Please design the body of the strongest vacuum cup on the gripper, rated 13.7 N at 0.6 bar. It must survive 27.4 N and should stay on its fitting at that pull.

Measure from its underside, which carries a flat sponge ring of 38.5 mm outside and 17 mm hole, airtight. The fitting enters from the top on the same axis. Below a 14 mm hexagon, which seats on the body, it has a stem 4.6 mm in diameter and 8 mm long, then a barb 7 mm across and 3 mm long; air passes through a 3.5 mm hole.

The robot needs 15 mm of give for at most 10 N, and 10° of tilt at touch-down. Space is 44 mm in diameter and 36 mm in height. Work comes at up to 80 °C, and cups are changed by hand, without tools. Volume is 50,000 a year.

With 44 mm of width to use, the folds can be wide and shallow: two and a half at 6.2 mm pitch, 39.5 mm across and 25 mm at the waists. I estimate 17 mm of stroke for 9 N, which is close to the limit and needs a test.

Wide cones pucker early, so the wall is 1.4 mm. The estimate is 18 N before they lose their shape, against 13.7 N rated.

The underside is flat outside 26 mm diameter, which leaves a glue band 6.25 mm wide on the ring. At 27.4 N it carries 0.043 MPa.

A 4.1 mm bore, stretched 12% by the stem, seals the neck, and a 7 mm counterbore behind a square step holds the barb. Pull-off is estimated at 40 N dry but only 27 N wet, so a fresh cup should dry first.

It is transfer moulded in 50 Shore A silicone round a core, with a cavity that opens sideways past the folds.

CAD program (FreeCAD, mm):

```python
"""Body C."""

import math
import FreeCAD as App
import Part
from FreeCAD import Vector


class Lip:
    """Heights on a body run up from the lip's glue face, which backs the sponge from its rim in to the waist."""
    d = 39.5
    brim_w = 2.5  # the flatter outer part of the upper side
    brim_z = 1.1  # thickness where that ends
    glue_d = 26  # the inner edge of the glue face; two thirds of the sponge's back are glued


class Bellows:  # 2.5 shallow folds
    wall = 1.4
    waist_d = 25
    waist_h = 0.9
    waist_z = 4.6  # the lowest; the others lie half a pitch above a fold
    waists = 2
    folds = 2
    fold_d = 39.5
    fold_z = 8.3  # the lowest
    pitch = 6.2
    rim_h = 2.1
    rim_r = 1.2
    crease_r = 0.5  # inside the rim


class Neck:
    d = 15.5
    foot_z = 21.2
    foot_r = 1
    top_z = 32.5
    top_r = 0.9
    mouth_d = 5.7
    roof_z = 19.3  # where the bore opens into the chamber


class Seat:
    """The bore that snaps over a fitting. Depths run down from the top of the neck, which stops on the fitting's hexagon."""
    bore_d = 4.1  # stretched over the fitting's stem, which is the seal
    lead_h = 1
    throat = 8  # the stem's length: the head catches behind a square step at this depth
    catch_d = 7  # a counterbore for a barb


RIBS = 6  # under the roof
LIP_EDGE = 0.5
BRIM_R = 2
FUNNEL_R = 1  # from the glue face a funnel leads up into the lowest waist
WAIST_BLEND = 0.55  # radius, as a share of the waist's height
SEAM_W, SEAM_H = 0.3, 0.05  # the split mould's line stands up
ROOF_R, SEAT_R = 0.5, 0.5  # stretched silicone tears at sharper corners
RIB_W, RIB_H = 1, 0.8  # ribs keep the bore open when the folds are shut
RIB_GAP, RIB_OVER = 0.5, 2.1  # from the counterbore, and out past the neck into the top cone

ORIGIN, AXIS = Vector(0, 0, 0), Vector(0, 0, 1)


def half_section(corners):
    """A half section through the axis, from corners (radius, height, blend radius)."""
    points = [Vector(r, 0, z) for r, z, blend in corners]
    bends = []  # start, middle and end of each corner's arc
    for i, point in enumerate(points):
        blend = corners[i][2]
        if not blend:
            bends.append((point, point, point))
            continue
        back = (points[i - 1] - point).normalize()
        ahead = (points[(i + 1) % len(points)] - point).normalize()
        half = back.getAngle(ahead) / 2
        inward = (back + ahead).normalize()
        reach = blend / math.tan(half)
        bends.append((point + back * reach,
                      point + inward * (blend / math.sin(half) - blend),
                      point + ahead * reach))
    edges = []
    for i, (start, middle, end) in enumerate(bends):
        if corners[i][2]:
            edges.append(Part.Arc(start, middle, end).toShape())
        following = bends[(i + 1) % len(bends)][0]
        if end.distanceToPoint(following) > 1e-6:
            edges.append(Part.LineSegment(end, following).toShape())
    return Part.Face(Part.Wire(edges))


def bellows_corners():
    """The outside from the brim to the foot of the neck; each pair of corners is a cone."""
    fold_zs = [Bellows.fold_z + fold * Bellows.pitch for fold in range(Bellows.folds)]
    waist_zs = [Bellows.waist_z, *(z + Bellows.pitch / 2 for z in fold_zs)][:Bellows.waists]
    bands = [(z, Bellows.waist_d, Bellows.waist_h, Bellows.waist_h * WAIST_BLEND) for z in waist_zs]
    bands += [(z, Bellows.fold_d, Bellows.rim_h, Bellows.rim_r) for z in fold_zs]
    zigzag = [(d / 2, z + side * h / 2, blend) for z, d, h, blend in sorted(bands) for side in (-1, 1)]
    return [(Lip.d / 2 - Lip.brim_w, Lip.brim_z, BRIM_R), *zigzag, (Neck.d / 2, Neck.foot_z, Neck.foot_r)]


def outside_section():
    lip_r = Lip.d / 2
    return half_section([(0, 0, 0), (lip_r, 0, 0), (lip_r, LIP_EDGE, 0), *bellows_corners(),
                         (Neck.d / 2, Neck.top_z, Neck.top_r), (0, Neck.top_z, 0)])


def inner_cone(start, end, wall):
    """The inner face of a cone of the bellows, as (height of its tip, slope)."""
    slope = (end[1] - start[1]) / (end[0] - start[0])
    return start[1] - slope * start[0] + math.copysign(wall * math.hypot(1, slope), slope), slope


def chamber_section():
    """The room inside lip and folds. The lip thickens from its edge to the waist; the folds have an even wall."""
    outside = bellows_corners()
    cones = [inner_cone(start, end, Bellows.wall) for start, end in zip(outside[::2], outside[1::2])]
    waist_r, waist_blend = Bellows.waist_d / 2 - Bellows.wall, Bellows.waist_h * WAIST_BLEND + Bellows.wall
    corners = [(0, 0, 0), (Lip.glue_d / 2, 0, 0), (waist_r, Bellows.waist_z / 2, FUNNEL_R)]
    for fold in range(Bellows.folds):
        below, under, over = cones[2 * fold:2 * fold + 3]
        crease_x = (over[0] - under[0]) / (under[1] - over[1])
        corners += [(waist_r, tip + slope * waist_r, waist_blend) for tip, slope in ((below, under) if fold else (under,))]
        corners += [(crease_x, over[0] + over[1] * crease_x, Bellows.crease_r)]
    tip, slope = cones[2 * Bellows.folds]
    return half_section([*corners, ((Neck.roof_z - tip) / slope, Neck.roof_z, ROOF_R), (0, Neck.roof_z, 0)])


def seat_section():
    """Lead-in, throat and catch for the fitting."""
    bore_r, catch_r, step = Seat.bore_d / 2, Seat.catch_d / 2, Neck.top_z - Seat.throat
    return half_section([(0, Neck.top_z, 0), (Neck.mouth_d / 2, Neck.top_z, 0), (bore_r, Neck.top_z - Seat.lead_h, SEAT_R),
                         (bore_r, step, 0), (catch_r, step, SEAT_R), (catch_r, Neck.roof_z, 0), (0, Neck.roof_z, 0)])


def make_seam():
    """The mould's parting line over lip, folds and neck, clear of the glue face and the top."""
    seam = outside_section().makeOffset2D(SEAM_H).extrude(Vector(0, SEAM_W, 0))
    seam.translate(Vector(0, -SEAM_W / 2, 0))
    window = Part.makeBox(Lip.d, 2 * SEAM_W, Neck.top_z - Neck.top_r - LIP_EDGE,
                          Vector(Seat.bore_d / 2, -SEAM_W, LIP_EDGE / 2))
    return seam.common(window)


def make_rib():
    """A rib along +x, with round ends."""
    rib_from, rib_to = Seat.catch_d / 2 + RIB_GAP, Neck.d / 2 + RIB_OVER
    r, z = RIB_W / 2, Neck.roof_z
    start, end = rib_from + r, rib_to - r
    outline = Part.Wire([
        Part.LineSegment(Vector(start, -r, z), Vector(end, -r, z)).toShape(),
        Part.Arc(Vector(end, -r, z), Vector(rib_to, 0, z), Vector(end, r, z)).toShape(),
        Part.LineSegment(Vector(end, r, z), Vector(start, r, z)).toShape(),
        Part.Arc(Vector(start, r, z), Vector(rib_from, 0, z), Vector(start, -r, z)).toShape(),
    ])
    return Part.Face(outline).extrude(Vector(0, 0, -RIB_H))


body = outside_section().revolve(ORIGIN, AXIS, 360)
seam = make_seam()
body = body.fuse([seam, seam.mirror(ORIGIN, Vector(1, 0, 0))]).removeSplitter()

# the chamber's seam edge is turned to a rib, which covers it at the roof
first_rib = 180 / RIBS
chamber = chamber_section().revolve(ORIGIN, AXIS, 360)
body = body.cut(chamber.rotated(ORIGIN, AXIS, first_rib))

rib = make_rib()
ribs = [rib.rotated(ORIGIN, AXIS, first_rib + i * 360 / RIBS) for i in range(RIBS)]
body = body.fuse(ribs).removeSplitter()

body = body.cut(seat_section().revolve(ORIGIN, AXIS, 360))

result = body
Part.show(result)
```
